The core of a servo motor's rotor is a stack 40 mm long, built from 80 of these sheets; that makes 80,000 a year.
- The shaft's seat is 20.03 mm. A 6 mm key stands 2.5 mm out of it, at the top, with 26 mm of straight flank.
- Eight magnets, each spanning 38 degrees, are bonded round the core at 45 degree steps, the third of them over the key. Their inner faces have a diameter of 42.06 mm, their outer faces 47.94.
- The magnets must find their places without a jig, and stay there while the epoxy sets.
- The core carries the flux from magnet to magnet, and passes on 6 N m at the peak, at up to 3,800 rpm.

The magnets' inner faces set the rim: 42 mm, with 0.03 mm for the epoxy. Between two magnets 7 degrees stay free, or 2.57 mm at the rim. I fill that with a pip 2.3 mm wide and 0.8 mm high, which leaves 0.13 mm on each side: close enough to place the magnets, and low enough to lead little flux past them.

The bore is 20 mm, so the sheets grip the shaft by 0.03 mm. The keyway is 6.1 mm wide and 2.8 deep, clear of the key's top by 0.3. At 6 N m the key pushes with 600 N, or 9 MPa over its flank. Above the keyway 8.2 mm of steel are left for the flux.

I stamp it from 0.5 mm M400-50A. Bore and rim are cut at one station, because any offset between them would go straight into the air gap and the balance.

CAD program (build123d, mm):

```python
"""Rotor lamination."""

from build123d import *

CORE_KEYWAY = 2.8
CORE_KEYWAY_W = 6.1
SHEET = 0.5
POLES = 8
CORE_D = 42
CORE_BORE = 20
PIP_W = 2.3
PIP_H = 0.8


def rotor_outline():
    """The core's rim, with a pip between each two magnets."""
    with BuildSketch() as outline:
        Circle(CORE_D / 2)
        with PolarLocations(CORE_D / 2, POLES, 180 / POLES):
            RectangleRounded(2 * PIP_H, PIP_W, SHEET / 2)
    return outline.sketch


def core_keyway():
    with BuildSketch() as notch:
        with Locations((0, CORE_BORE / 2)):
            RectangleRounded(CORE_KEYWAY_W, 2 * CORE_KEYWAY, SHEET / 2)
    return notch.sketch


with BuildPart() as lamination:
    with BuildSketch():
        add(rotor_outline())
        Circle(CORE_BORE / 2, mode=Mode.SUBTRACT)
        add(core_keyway(), mode=Mode.SUBTRACT)
    extrude(amount=SHEET)

result = lamination.part
```
